A robot's inner arm is a casting that is open below. It needs a cover to keep dust out and the grease out of sight. Set out from the shoulder axis, along the arm:

- The arm's outline is two arcs, radius 78 at the shoulder and 69 at the elbow, 230 apart, joined by tangents.
- A hub flange 74 across comes out at the shoulder.
- M4 threads: 64 either side at 80, and 58 either side at 240.
- At 104 on the centreline, an M8 screw holds a stop roller, 24 across, up against the cover.

A fixed base lies close underneath. Its top is 3 mm below the arm out to radius 80, and 23 mm below beyond that. Two fixed stops, between radius 96 and 112, rise to 6 mm below the arm. Only the roller may touch them. The cover is seen, so it should match a white arm. Sixty a year, light weight welcome.

Three millimetres over the base decide the thickness. A sheet of 1.5 mm leaves 1.5 mm of air. The M4 screw heads would use that up, but the nearest are 102 mm from the axis. There they pass over the fixed stops, 6 mm below the arm, with 2.3 mm to spare.

The cover is a flat laser-cut blank of 5052 aluminium, painted white. Its outline follows the arm 1 mm inside the edge, with radii of 77 and 68, so small errors in the casting don't let it stick out.

A 78 mm hole leaves 2 mm all round the hub flange. The four screw holes are 4.5 mm. The stop roller's M8 screw passes through a 9 mm hole, and the roller clamps the sheet against the arm there, so it acts as a fifth fixing. The sheet also passes on the roller's side load: while the screw is tight, friction carries it from the roller through the sheet into the arm. Paint would creep there and slacken the screw, so both faces are masked in a 20 mm circle round the 9 mm hole, which the roller hides.

CAD program (CadQuery, mm):

```python
"""Arm underside."""

import math
import cadquery as cq

CLEARANCE = {4: 4.5, 8: 9}
SHEET = 1.5
J1_STOP_AT = 104
L1 = 230
ARM1_R1 = 78
ARM1_R2 = 69
SHOULDER = dict(flange=74)


def polar(r, angle):
    return r * math.cos(math.radians(angle)), r * math.sin(math.radians(angle))


def link_outline(z, r1, r2, length):
    """Two circles on the y axis and their tangents."""
    a = math.degrees(math.asin((r1 - r2) / length))
    (x1, y1), (x2, y2) = polar(r1, a), polar(r2, a)
    return (
        cq.Workplane("XY", origin=(0, 0, z))
        .moveTo(x1, y1)
        .lineTo(x2, length + y2)
        .threePointArc((0, length + r2), (-x2, length + y2))
        .lineTo(-x1, y1)
        .threePointArc((0, -r1), (x1, y1))
        .close()
    )


UNDERSIDE_SCREWS = [(side * x, y) for side in (-1, 1) for x, y in ((64, 80), (58, L1 + 10))]

cover = (
    link_outline(0, ARM1_R1 - 1, ARM1_R2 - 1, L1)
    .extrude(-SHEET)
    .pushPoints([(0, 0)])
    .hole(SHOULDER["flange"] + 4)
    .pushPoints(UNDERSIDE_SCREWS)
    .hole(CLEARANCE[4])
    .pushPoints([(0, J1_STOP_AT)])
    .hole(CLEARANCE[8])
)

result = cover
```
